In the spring balancer of a large robot arm this is the body that holds the springs, guides the piston and hangs on two pivots between cast ears 290 mm apart. Measured along it from the pivot axis, the front head's shoulder sits at +258 mm, the piston's screw reaches back to −924 mm, and the rear lid enters by 14 mm; the largest spring runs in a plastic sleeve 224 mm outside, and a 70 mm boss is welded in on each side at the pivot axis. The springs push the head forward with up to 47 kN, the arm moves round the clock in oily air, and 300 are needed a year.

The sleeve sets the bore: 225 mm lets it float with 1 mm of play. With a 10 mm wall the outside is 245 mm, which leaves room for the bosses between the ears.

The length is 1,208 mm, from +258 to −950 mm. The lid's inner end then lies at −936 mm, 12 mm behind the piston's screw.

Strength is no problem. At the boss holes about 6,000 mm² are left, so 47 kN makes 8 MPa. The wall also takes the offset of each boss, 23.5 kN × 12 mm.

I saw it from seamless S355 tube, which welds well to head, lid and bosses. Two 70 mm holes are milled in line for the bosses. The bore is honed because the piston's guide ring slides in it, and the outside is painted after welding.

The part in CadQuery (millimetres):

```python
"""Balancer tube."""

import cadquery as cq

CYLINDER_D, CYLINDER_WALL, CYLINDER_REAR, CYLINDER_FRONT = 245, 10, -950, 258
BOSS_D = 70

CYLINDER_BORE = CYLINDER_D - 2 * CYLINDER_WALL

tube = (
    cq.Workplane("XY", origin=(0, 0, CYLINDER_REAR))
    .circle(CYLINDER_D / 2)
    .circle(CYLINDER_BORE / 2)
    .extrude(CYLINDER_FRONT - CYLINDER_REAR)
)

# holes of the bosses, left and right
boss_holes = cq.Workplane("YZ").circle(BOSS_D / 2).extrude(CYLINDER_D, both=True)

result = tube.cut(boss_holes)
```
